Two small motors sit in a cast box on a welding robot's wrist, and their plugs are reached through an opening in the box's flat floor. We need the cover for it, 300 a year. From the opening's centre, it measures 86 mm in x and 79 mm in y with 8 mm corners, and M4 threads stand at (-50, -17.5), (-50, 28.5), (50, -37.5) and (50, 28.5). The motors' leads come in at (-4, 10.5) through an M20 conduit fitting with 9 mm of thread and a 5 mm nut. The floor is flat for 57 mm each way in x, and in y for 48 mm on the negative side and 41 mm on the positive, where its edge then rounds away at 9 mm radius. Grinding dust and spatter must stay out, while the conduit tugs lightly as the arm moves.

The conduit fitting limits the thickness: 9 mm of thread less a 5 mm nut leaves 4 mm. A 2 mm sheet of S235 fits easily, is stiff enough for a light tug, and stands up to spatter better than a plastic cover. It is laser-cut and painted.

The outline is 112 x 93 mm with 6 mm corners. It laps the opening by 13 mm at the two ends that have the screws and by 7 mm along the other two sides. A bead of flange sealant under this lap keeps the dust out without a milled groove or a cut gasket. On the positive y side only about 2 mm of the lap lies on flat floor, so there the bead must also fill the wedge over the rounded edge.

Four 4.5 mm holes match the M4 threads. The fitting passes through a 20.5 mm hole and is clamped by its own nut, so this thin sheet needs no thread.

CAD program (CadQuery, mm):

```python
"""Hatch lid. Shuts the floor of the motor box; it is bedded on flange sealant.
The opening's centre lies at x = -269, y = 7.5 here; the face at z = 2 goes against the floor."""

import cadquery as cq

CLEAR = {3: 3.4, 4: 4.5, 5: 5.5, 6: 6.6, 8: 9, 10: 11, 12: 13.5, 16: 18}  # ISO 273 medium, except at M16, where that is 17.5
HATCH, HATCH_LID_T, HATCH_SCREWS = ((-312, -226), (-32, 47)), 2, [(-319, -10), (-319, 36), (-219, -30), (-219, 36)]  # in the box's floor, for the motors' plugs
GLAND_AT = (-273, 18)
GLAND_THREAD = 20

(x0, x1), (y0, y1) = HATCH
lid = (
    cq.Workplane("XY")
    .center((x0 + x1) / 2, (y0 + y1) / 2)
    .rect(x1 - x0 + 26, y1 - y0 + 14)
    .extrude(HATCH_LID_T)
    .edges("|Z")
    .fillet(6)
)
gland_hole = cq.Workplane("XY").pushPoints([GLAND_AT]).circle(GLAND_THREAD / 2 + 0.25).extrude(HATCH_LID_T)
screw_holes = cq.Workplane("XY").pushPoints(HATCH_SCREWS).circle(CLEAR[4] / 2).extrude(HATCH_LID_T)

result = lid.cut(gland_hole).cut(screw_holes)
```
